Eight round windows in the aluminium lid of a vacuum hub each need a part that holds the glass down, also while the lid is swung open by 70°; that makes 96 a year. Below the face round the window, the lid has an M126 x 1 thread 8.5 mm deep and a ledge at 16 mm, on which a glass 124 mm across and 9.5 mm thick must lie, squeezing an O-ring of 112 mm mean diameter by 0.83 mm. On six of them, a reflector glued on the glass reaches 49.5 mm from the window's axis and must stay clear, a pocket wall stands 80 mm from that axis, and under vacuum the air presses the glass onto the ledge by itself with 0.1 N/mm² x 9850 mm² = 985 N.

The ring has little more than the O-ring's push to hold, since the air load goes through the glass into the ledge. A threaded ring does this without screws round the glass. It is turned from 304 hollow bar; stainless steel seizes less readily in the lid's aluminium thread than aluminium would.

Its nose is 6.2 mm long, 0.3 mm less than the depth of the glass under the lid's face. The 150 mm flange therefore lands on the lid before the glass reaches its ledge, and takes the tightening; the glass bears only the O-ring's push. A nose of the full 6.5 mm would do so only if every size were true. A pane 0.2 mm too thick, which is usual for sight glass, would keep the flange 0.2 mm off the lid; all further tightening would then load the glass and might crack it. With the shorter nose, such a pane still leaves 0.1 mm for errors in lid and ring.

The price is that the ring alone doesn't bring the glass onto its ledge. Until the air presses it down, a true pane stands 0.3 mm off and squeezes the O-ring by only 0.83 - 0.3 = 0.53 mm; one 0.2 mm too thin stands 0.5 mm off and squeezes it by 0.33 mm. The full 0.83 mm is reached only under vacuum, and the first pump-down must show that a thin pane seals well enough to be drawn down. The nose bears straight above the O-ring, so it does not bend the pane.

With 1 mm pitch, the short nose still has about four full turns of thread. The 100 mm bore clears the reflector by 0.5 mm, and the flange clears the pocket wall by 5 mm. Two 3 mm holes in the flange take a pin spanner.

The model, in build123d:

```python
"""Port ring."""

from itertools import pairwise
from math import acos, copysign, cos, radians, sin, tan
from build123d import *

LID_POCKET_Z = 24
PORT = (100, 126, 8, 9.5, 150)
RING_T, RING_PITCH = 6, 1
NOSE_GAP = 0.3  # from the nose to a true pane on its ledge, so that the flange lands first
CUT = Mode.SUBTRACT


def turn(point, angle):
    c, s = cos(radians(angle)), sin(radians(angle))
    return point[0] * c - point[1] * s, point[0] * s + point[1] * c


def circle_of(d, count, start=0):
    return [turn((d / 2, 0), start + 360 * k / count) for k in range(count)]


def threaded(screw, tip, shoulder):
    """Part of a turned profile: an outside thread from its chamfered tip to the relief at its shoulder."""
    d, pitch = screw
    relief, root = shoulder + copysign(1.6 * pitch, tip - shoulder), d / 2 - 0.7 * pitch
    return [(d / 2, tip, -0.65 * pitch), (d / 2, relief), (root, relief), (root, shoulder)]


def bent_path(points, radii, closed=False):
    """Straights and tangent arcs through corner points; a negative radius is a chamfer of that size."""
    corners = []
    for k, (p, r) in enumerate(zip(points, radii)):
        if not r:
            corners.append((p, None, p))
            continue
        a, b = (points[k - 1] - p).normalized(), (points[(k + 1) % len(points)] - p).normalized()
        half = acos(a.dot(b)) / 2
        if r < 0:
            corners += [(q, None, q) for q in (p - a * r, p - b * r)]
        else:
            corners.append((p + a * (r / tan(half)), p + (a + b).normalized() * (r / sin(half) - r), p + b * (r / tan(half))))
    edges = []
    for this, following in pairwise(corners + corners[:1] if closed else corners):
        if this[1] is not None:
            edges.append(Edge.make_three_point_arc(*this))
        if (following[0] - this[2]).length > 1e-6:
            edges.append(Edge.make_line(this[2], following[0]))
    return Wire(edges)


def outline(points):
    """A closed wire through (u, v) or (u, v, corner radius)."""
    return bent_path([Vector(p[0], p[1]) for p in points], [p[2] if len(p) > 2 else 0 for p in points], closed=True)


def across(axis, at, frame):
    plane = {"x": Plane.YZ.offset(at), "y": Plane.XZ.offset(-at), "z": Plane.XY.offset(at)}[axis]
    plane = Plane(frame * plane.location)
    return plane, -plane.z_dir if axis == "y" else plane.z_dir


def rod(d, start, end, at=((0, 0),), axis="z", mode=Mode.ADD, frame=Location()):
    plane, way = across(axis, start, frame)
    with BuildSketch(plane) as sketch:
        with Locations(*at):
            Circle(d / 2)
    extrude(sketch.sketch, end - start, dir=way, mode=mode)


def drill(d, start, end, at=((0, 0),), axis="z", frame=Location()):
    rod(d, start, end, at, axis, CUT, frame)


def turned(profile, mode=Mode.ADD, frame=Location()):
    """A profile of (radius, z) turned about z."""
    with BuildSketch(Plane(frame * Plane.XZ.location)) as sketch:
        add(Face(outline(profile)))
    revolve(sketch.sketch, Axis.Z.located(frame), mode=mode)


def window_ring(port, top):
    """Screws down onto the lid and keeps the glass in, whose top lies on z = 0 when it is on its ledge."""
    bore, thread, ledge, glass, outside = port
    neck = top - ledge - glass
    turned([(bore / 2, NOSE_GAP, -0.5), *threaded((thread, RING_PITCH), NOSE_GAP, neck), (outside / 2, neck), (outside / 2, neck + RING_T, -1), (bore / 2, neck + RING_T, -1)])
    drill(3, neck + 2, neck + RING_T, circle_of((bore + outside) / 2, 2))  # for a pin spanner


with BuildPart() as part:
    window_ring(PORT, LID_POCKET_Z)

result = part.part
```
